- Armour over the left shoulder of a humanoid robot. The arm rises sideways by up to 120°, and the cap must get out of its way.
- Datum: shoulder centre; x outward, y rearward, z up.
- Shoulder bracket: offers a lug from y = −4 to 33 with a 4.1 mm hole along y at x = −37.5, z = 44. The cap turns about it.
- Lifting link: 3 mm thick, between y = 44.1 and 47.1. With the arm at rest, its eye for a 4 mm pin lies at x = −13.5, z = 42.5.
- Under the cap lies a drive 66 mm across, with its axis along y through the datum.
- The cap should hide the shoulder from front, side and rear, down to about z = −110.
- Load: its own weight and knocks from guests. 20 a year.

The cap reaches too far over the shoulder to turn with the arm, so it swings like a visor: hinged at its inner top edge and lifted by the link.

It is a domed PA12 shell with a 2.5 mm wall, printed in one piece with its hinge. Two lugs, each 7 mm thick, straddle the bracket's lug with 0.3 mm at each side. That wide stance of 37 mm keeps a light shell from rattling askew. The 4 mm hinge pin is bonded in the cap's 4.05 mm holes and turns in the metal bracket, so the nylon doesn't wear.

A 9 mm wide boss behind holds the link's pin, 0.3 mm clear of the link. It sits only 24 mm from the hinge, so that a short stroke lifts the cap a long way.

The edge is cut back in a curve toward the chest and drops to about z = −120 outside. The thinnest place is 2 mm beside the hinge pin, where the inner edge is trimmed.

CAD program (CadQuery, mm):

```python
"""Left shoulder cap."""

import math
import cadquery as cq

WALL = 2.5  # printed covers
PIN_BOND = 0.05
CAP_ROWS = [(-126, -10, 81, -43, 56, 2.6), (-95, -30, 73, -48, 63, 2.6), (-60, -52, 66, -50, 66, 2.8), (-20, -76, 61, -49, 66, 2.8), (14, -96, 55, -47, 63, 2.9)]
RING = 6
GAP = 1  # between a ring and the disc that turns on it
SHOULDER_ROLL_SEAT = 27
CAP_HINGE = (-37.5, 44)
CAP_PIN = (-13.5, 42.5)
FRONT, REAR = -1, 1
MID = 8  # y where the front and rear curves meet
DOME = 52


def spread(rows, count):
    """Rows at even steps, on curves that pass through the given ones and never overshoot them."""
    steps = [math.hypot(b[0] - a[0], max(abs(v - u) for u, v in zip(a[1:5], b[1:5]))) for a, b in zip(rows, rows[1:])]
    rates = [[(v - u) / h for u, v in zip(a, b)] for a, b, h in zip(rows, rows[1:], steps)]
    slopes = [rates[0], *([2 * p * q / (p + q) if p * q > 0 else 0 for p, q in zip(a, b)] for a, b in zip(rates, rates[1:])), rates[-1]]
    out = []
    for i in range(count):
        s, k = i * sum(steps) / (count - 1), 0
        while k < len(steps) - 1 and s > steps[k]:
            s, k = s - steps[k], k + 1
        t, h = s / steps[k], steps[k]
        out.append([(1 + 2 * t) * (1 - t) ** 2 * a + t * (1 - t) ** 2 * h * p + t * t * (3 - 2 * t) * b + t * t * (t - 1) * h * q
                    for a, b, p, q in zip(rows[k], rows[k + 1], slopes[k], slopes[k + 1])])
    return out


def dome(row, height):
    """Rows that close the body above its last row."""
    z, x0, x1, y0, y1, n = row
    x = (x0 + x1) / 2
    return [(z + height * math.sqrt(1 - f * f), x + (x0 - x) * f, x + (x1 - x) * f, MID + (y0 - MID) * f, MID + (y1 - MID) * f, n)
            for f in (0.97, 0.9, 0.8, 0.65, 0.5, 0.3, 0.12)]


def point(row, turn, side):
    z, x0, x1, y0, y1, n = row
    c, s = math.cos(turn), math.sin(turn)
    r = (abs(c) ** n + abs(s) ** n) ** (-1 / n)
    return cq.Vector((x0 + x1) / 2 + (x1 - x0) / 2 * r * c, MID + ((y0 if side == FRONT else y1) - MID) * r * s, z)


def curve(rows, i, depth, side):
    """Half of section i, depth under the skin."""
    last = len(rows) - 1
    row, before, after = rows[i], rows[max(i - 1, 0)], rows[min(i + 1, last)]
    points = []
    for t in [math.radians(a) for a in range(0, 181, 18)]:
        round_it = point(row, t + 0.02, side) - point(row, t - 0.02, side) if 0 < t < 3.14 else cq.Vector(0, side * math.cos(t), 0)
        normal = round_it.cross(point(after, t, side) - point(before, t, side)).normalized() * side
        points.append(point(row, t, side) - normal * depth)
    if i in (0, last):
        level = row[0] - depth if i else row[0] - depth / 2
        points = [cq.Vector(p.x, p.y, level) for p in points]
    for k in (0, -1):
        points[k] = cq.Vector(points[k].x, MID, points[k].z)
    ways = [cq.Vector(0, side * way * (points[k] - points[j]).Length, 0) for way, k, j in ((1, 0, 1), (-1, -1, -2))]
    return cq.Edge.makeSpline(points, tangents=ways, parameters=list(range(11)), scale=False)


def form(depth=0):
    """The smooth body through the rows, depth under the skin. Deeper ones run further past the open end."""
    rows = spread(CAP_ROWS + dome(CAP_ROWS[-1], DOME), 18)
    wires = [cq.Wire.assembleEdges([curve(rows, i, depth, side) for side in (FRONT, REAR)]) for i in range(len(rows))]
    return cq.Workplane(obj=cq.Solid.makeLoft(wires))


def rod(d, start, end, x, z):
    """A cylinder along y."""
    return cq.Workplane("XZ", origin=(x, start, z)).circle(d / 2).extrude(start - end)


FAR = 200  # beyond any cover
CAP_LUG, CAP_LINK_FACE = (-4, SHOULDER_ROLL_SEAT + RING), SHOULDER_ROLL_SEAT + RING + GAP + 10  # y of the hinge lug, and of the face that the lifting link runs 0.1 behind

x, z = CAP_HINGE
lugs = (
    cq.Workplane("XY", origin=(x - 7, 0, z - 4.5))
    .pushPoints([(0, CAP_LUG[0] - 7.3), (0, CAP_LUG[1] + 0.3)])
    .box(12, 7, FAR - z + 4.5, centered=False)
)
boss = (
    cq.Workplane("XY", origin=(CAP_PIN[0] - 4.5, CAP_LINK_FACE + 3.4, CAP_PIN[1] - 4.5))
    .box(9, FAR - CAP_LINK_FACE - 3.4, FAR - CAP_PIN[1] + 4.5, centered=False)
)
cap_edge = (
    cq.Workplane("XZ")
    .moveTo(-41.5, 90)
    .lineTo(-41.5, 38)
    .lineTo(-30, 37)
    .spline([(-17, 24), (-5, -8), (3, -45), (5, -73)], includeCurrent=True)
    .lineTo(36, -92)
    .lineTo(50, -113)
    .lineTo(100, -124)
    .lineTo(100, 90)
    .close()
    .extrude(FAR, both=True)
)

result = (
    form()
    .cut(form(WALL).cut(lugs).cut(boss))
    .intersect(cap_edge)
    .cut(rod(4 + PIN_BOND, CAP_LUG[0] - 10, FAR, x, z))
    .cut(rod(4 + PIN_BOND, CAP_LINK_FACE, FAR, *CAP_PIN))
)
```
